The tail gate of a sweeper turns upward by 70° about a hinge at its top. This is its outer face, which must also close the slot above the hinge.

Datum: the hinge axis, gate shut; X forward, Y left, Z up.
- Gate body: flat rear face at X = -32, with M6 threads at Y = ±241, Z = -56 and -270.
- Number plate: four M3 screws, 196 × 44 mm apart, centred at Z = -145, pass through into the gate body.
- A fixed panel above ends 42 mm from the axis, 47° above level to the rear, and spans Y = ±277. No gap there may exceed 4 mm at any angle.
- Fixed corner covers start at Y = ±280 and end at Z = -13.
- Leads run down at Y = ±285, X = -24, and must be hidden.
- A box on the gate starts at Z = -316.
- Outdoors; 100 a year.

Only a surface that is round about the hinge keeps its distance from the panel as the gate turns. So the top of the skin is rolled to an outer radius of 38.5 mm, which leaves a constant gap of about 3.5 mm. The arc spans 75°, a little more than the gate's travel.

The skin is 2 mm S235, laser-cut, rolled and folded, then powder coated. Below the arc it bends 20° back on to the gate's flat face.

The rolled part is 554 mm wide and passes between the corner covers. Below Z = -42, under those covers, the skin widens to 584 mm. There its sides fold 16 mm forward and hide the leads. It ends at Z = -306, 10 mm above the box.

Four 6.6 mm holes take the M6 screws. The number plate's holes are 4.5 mm, so its M3 screws find their threads in the gate behind.

CAD program (OpenSCAD, mm):

```openscad
// Gate skin. Its top is rolled about the hinge, so that the slot under the display panel stays narrower than 4 mm at every angle.

$fn = 96;
eps = 0.01;

SIDES = [-1, 1];  // right, left
CLEAR_4 = 4.5;  // ISO 273 clearance holes
CLEAR_6 = 6.6;
PANEL_Y = 277;
GATE_T = 2;
GATE_BACK = -32;
SKIN_Y = 292;
SKIN_Z = [-42, -306];
SKIN_SCREWS = [for (side = SIDES, z = [-56, -270]) [side * 241, z]];
BROW_R = 36.5;  // the skin's rolled top: inner radius about the hinge
BROW_ARC = [-20, 55];  // and degrees above the level
NUMBER_PLATE_Z = -145;
NUMBER_PLATE_SCREWS = [196, 44];
BEND_R = 2;  // inner radius of the other bends
FLANGE = 16;

shoulder = SKIN_Z[0];
bottom = SKIN_Z[1];
face = GATE_BACK - GATE_T;
low = BROW_ARC[0];
high = BROW_ARC[1];

function heading(angle) = [cos(angle), sin(angle)];

function arc(r, from, to, at = [0, 0]) =
    let (steps = ceil(abs(to - from) / 1.5))
    [for (k = [0 : steps]) at + r * heading(from + (to - from) * k / steps)];

knee = heading(180 - (low + high) / 2) * (BROW_R / cos((high - low) / 2));
crease = knee[1] + (GATE_BACK - knee[0]) / tan(low);
lip = heading(90 - high) * 3;

// A flanged section's outline, inset from the outside of the sheet.
module tray(inset, r, end) {
    hull() {
        for (side = SIDES)
            translate([face + inset + r, side * (SKIN_Y - inset - r)])
                circle(r);
        translate([end - 1, -(SKIN_Y - inset)])
            square([1, 2 * (SKIN_Y - inset)]);
    }
}

module flanged_sheet() {
    translate([0, 0, bottom])
        linear_extrude(shoulder - bottom)
            difference() {
                tray(0, BEND_R + GATE_T, face + FLANGE);
                tray(GATE_T, BEND_R, face + FLANGE + 1);
            }
}

module brow() {
    outer = BEND_R + GATE_T;
    bend = [GATE_BACK - outer, crease - outer * tan(-low / 2)];
    rotate([90, 0, 0])
        linear_extrude(2 * PANEL_Y, center = true)
            polygon(concat(
                [[GATE_BACK, shoulder - eps]],
                arc(outer, 0, -low, bend),
                arc(BROW_R, 180 - low, 180 - high),
                [heading(180 - high) * BROW_R + lip,
                 heading(180 - high) * (BROW_R + GATE_T) + lip],
                arc(BROW_R + GATE_T, 180 - high, 180 - low),
                arc(BEND_R, -low, 0, bend),
                [[face, shoulder - eps]]
            ));
}

// A hole through the gate's sheet at (y, z).
module gate_hole(spot, d) {
    translate([face - 1, spot[0], spot[1]])
        rotate([0, 90, 0])
            cylinder(d = d, h = GATE_T + 2);
}

difference() {
    union() {
        flanged_sheet();
        brow();
    }
    for (spot = SKIN_SCREWS)
        gate_hole(spot, CLEAR_6);
    for (i = SIDES, j = SIDES)
        gate_hole([i * NUMBER_PLATE_SCREWS[0] / 2, NUMBER_PLATE_Z + j * NUMBER_PLATE_SCREWS[1] / 2], CLEAR_4);
}
```
